One of two halves of a toy robot's hollow waving arm; the same piece must serve left and right. 40,000 a year. Datum: shoulder centre, x outward, z up, halves meeting at y 0; mm.

- The other half has 2.1 holes, straight for the first 4, at (x, z) = (0, -34) and (4, -76). The joint is permanent and shows no fasteners.
- Drive shaft along x: hexagon 12.46 across flats at x -20.8, tapering to 12.32 at x -27.5. Its flange, 18.5 across, bears on the hub from inside the ball at x -20.8 and keeps the arm on. A thrust pad stands at x -28, and the body's bore for the arm is 20 across.
- Body: socket of 26.7 radius round the shoulder; flank at x -15 below it.
- Foot: 36.3 radius ball at (-34.5, ±41.5, -126). The arm swings past it, 20 degrees back to 90 forward.
- Snap-in cap: rim at x 17.5, spigot 34.1 across; hooks 8 wide at y ±11, catching at x 8.5.
- Peak torque 0.25 N m.
- A mitten hand with a thumb.

Split along its length, the arm becomes two open ABS shells with 2.2 mm walls that mould without slides. For a joint without fasteners I weld them ultrasonically. Ridges 0.4 mm high with a 90 degree tip run along the seam and beside the hub, and melt first. Two 2 mm pins locate the halves.

The foot's ball leaves 133 − 30 = 103 mm of swing at the arm's inner face. I end the hand at 97.5 mm and the thumb at 88 mm. The sleeve's inner face lies at x −13.7, 1.3 mm off the flank.

The hexagonal socket is 12.5 mm across. The hexagon stands on a corner, so on the tapered shaft the arm can lean by (0.02 + 0.09) / cos 30° / 6.7 = 0.019, about 1.1 degrees, and over the thumb's 88 mm that would use up the gap. So I lean the socket by 1 degree, and the arm hangs plumb to 0.1 degree.

The ball is 26 mm in radius, cut flat at x 17.5 with a 34.4 mm mouth for the cap and a ledge for its hook.

CAD program (CadQuery, mm):

```python
"""Arm pin half."""

import math
import cadquery as cq

WALL = 2.2
DRAFT = 0.6  # degrees, on ribs, bosses and wells
SLOPE = math.tan(math.radians(DRAFT))
BARB = 0.8
SIDES = (1, -1)
CAP_CATCH = 9  # from a cap's rim to its barbs
BALL_R = 26
BALL_CAP = 17.5
ARM_IN, ARM_OUT, ARM_HALF, WRIST, PALM, HAND_END = -13.7, 12, 18, -70, -3, -79.5
PALM_CROWN = 0.06
THUMB_OUT, THUMB_HALF, THUMB_END = -7.2, 9.5, -78.5
BALL_MOUTH, BALL_HOOK_Y, BALL_HOOK_W = 17.2, 11, 8
HUB_IN = -27.7
HUB_OUT = -20.8
HUB_D = 18.5
HEX = 12.4
HEX_LEAN = 1  # degrees; the socket leans by its play on the shaft, so that the arm hangs plumb and clear of the flank
ARM_PINS, WELD_RIDGE = [(0, -34), (4, -76)], 0.4


def ball(r):
    """A ball with its poles on the x axis and its seam at -y."""
    return cq.Workplane(cq.Plane((0, 0, 0), (0, -1, 0), (1, 0, 0))).sphere(r)


def limb_section(x0, x1, half, r0, r1, z, crown=SLOPE):
    """Half of a rounded section across the arm, drafted from the seam; crown is the slope of its inner face."""
    points = [(x0, 0, z), (x1, 0, z), (x1 - half * SLOPE, half, z), (x0 + half * crown, half, z)]
    face = cq.Face.makeFromWires(cq.Wire.makePolygon([cq.Vector(*p) for p in points], close=True))
    for x, r in ((x0, r0), (x1, r1)):
        corner = cq.Vector(x, half, z)
        face = face.fillet2D(r, [min(face.Vertices(), key=lambda v: (v.Center() - corner).Length)])
    return face


def finger(x0, x1, half, r0, r1, top, end, crown=SLOPE):
    """A straight length with a round tip."""
    face = limb_section(x0, x1, half, r0, r1, end, crown)
    tip = cq.Solid.revolve(face, 90, cq.Vector(0, 0, end), cq.Vector(-1, 0, end))
    return cq.Workplane(obj=cq.Solid.extrudeLinear(face, cq.Vector(0, 0, top - end))).union(cq.Workplane(obj=tip))


def arm(inset=0):
    """The front half of a right arm: ball, sleeve, hand and thumb."""
    i = inset
    section = limb_section(ARM_IN + i, ARM_OUT - i, ARM_HALF - i, 9 - i, 11 - i, WRIST + i)
    sleeve = cq.Workplane(obj=cq.Solid.extrudeLinear(section, cq.Vector(0, 0, -10 - WRIST - i))).cut(
        cq.Workplane("YZ", origin=(-20, 0, 0))
        .polyline([(-1, WRIST + i - 0.05), (20, WRIST + i + 1.6), (20, WRIST - 2), (-1, WRIST - 2)])
        .close()
        .extrude(40)
    )
    hand = finger(PALM + i, ARM_OUT - i, ARM_HALF - i, 2.6 - i, 11 - i, WRIST + 6, HAND_END, PALM_CROWN)
    thumb = finger(ARM_IN + i + 0.1, THUMB_OUT - i, THUMB_HALF - i, 2.9 - i, 2.9 - i, WRIST + 6, THUMB_END)
    seat = HUB_OUT + (40 - HUB_D / 2) * SLOPE if i else -40
    shoulder = ball(BALL_R - i).intersect(
        cq.Workplane("XY")
        .polyline([(seat - 40 * SLOPE, 0), (50, 0), (50, 40), (seat, 40)])
        .close()
        .extrude(40, both=True)
    )
    return shoulder.union(sleeve).union(hand).union(thumb)


def cap_seat(body):
    """The mouth for the ball's cap, and the ledge for its hook."""
    beyond = (
        cq.Workplane("XY")
        .polyline([(BALL_CAP, -2), (50, -2), (50, 40), (BALL_CAP - 42 * SLOPE, 40)])
        .close()
        .extrude(40, both=True)
    )
    mouth = cq.Workplane("ZY", origin=(BALL_CAP + 3, 0, 0)).circle(BALL_MOUTH).extrude(6)
    catch = BALL_CAP - CAP_CATCH + 0.15
    low = BALL_HOOK_Y + 0.03 - BARB
    w, length, h = 1.5, BALL_R - low, BALL_HOOK_W + 3
    g = SLOPE * length
    ledge = (
        cq.Workplane("XY")
        .wedge(w, length, h, -g, -g, w + g, h + g, centered=False)
        .translate((catch, low, -h / 2))
        .intersect(ball(BALL_R - WALL / 2))
    )
    return body.cut(beyond).cut(mouth).union(ledge)


def arm_half():
    """Half an arm; the halves meet in a welded seam"""
    body = cap_seat(arm().cut(arm(WALL)))
    # Hub, keyed to the shoulder shaft
    hub = (
        cq.Workplane("YZ", origin=(HUB_IN, 0, 0))
        .moveTo(0, -HUB_D / 2)
        .threePointArc((HUB_D / 2, 0), (0, HUB_D / 2))
        .close()
        .extrude(HUB_OUT - HUB_IN - 0.5)
    )
    socket = (
        cq.Workplane("ZY", origin=(HUB_OUT + 1, 0, 0))
        .polygon(6, 2 * (HEX + 0.1) / math.sqrt(3))
        .extrude(HUB_OUT - HUB_IN + 2)
        .rotate((HUB_OUT - 1.2, 0, 0), (HUB_OUT - 1.2, 1, 0), HEX_LEAN)
    )
    return body.union(hub).cut(socket)


def weld_ridges(core):
    """Energy directors of 90 degrees along the middle of the seam and beside the hub's hexagon; they melt in the weld"""
    outline = max(core.faces("<Y").vals(), key=lambda face: face.Area()).outerWire()
    r, hub = BALL_R - WALL / 2, (HUB_D / 2 + HEX / math.sqrt(3)) / 2

    def on_ball(*angles):
        return cq.Edge.makeThreePointArc(
            *(cq.Vector(r * math.cos(math.radians(a)), 0, r * math.sin(math.radians(a))) for a in angles)
        )

    runs = [edge for edge in outline.Edges() if edge.Length() > 3 and edge.Center().z < -BALL_R]
    runs += [on_ball(55, 105, 155), on_ball(205, 220, 238)]
    runs += [cq.Edge.makeLine(cq.Vector(HUB_IN, 0, s * hub), cq.Vector(HUB_OUT, 0, s * hub)) for s in SIDES]
    ridges = []
    for run in runs:
        gap = 0.6 / run.Length()
        start, middle, end = (run.positionAt(d) for d in (gap, 0.5, 1 - gap))
        if run.geomType() == "LINE":
            path = cq.Edge.makeLine(start, end)
        else:
            path = cq.Edge.makeThreePointArc(start, middle, end)
        ridges.append(
            cq.Workplane(cq.Plane(start, (0, 1, 0), path.tangentAt(0)))
            .polyline([(0.1, WELD_RIDGE + 0.1), (0.1, -WELD_RIDGE - 0.1), (-WELD_RIDGE, 0)])
            .close()
            .sweep(path)
        )
    return ridges


core = arm(WALL / 2)
half = arm_half()
for ridge in weld_ridges(core):
    half = half.union(ridge)
for x, z in ARM_PINS:  # pins that locate the weld
    peg = cq.Solid.makeCone(1.5, 1.5 + SLOPE * ARM_HALF, ARM_HALF, cq.Vector(x, 0, z), cq.Vector(0, 1, 0))
    pin = cq.Workplane("XZ", origin=(x, 0.5, z)).circle(1).extrude(3.5).faces("<Y").chamfer(0.4)
    half = half.union(cq.Workplane(obj=peg).intersect(core)).union(pin)

result = half.mirror("XZ")
```
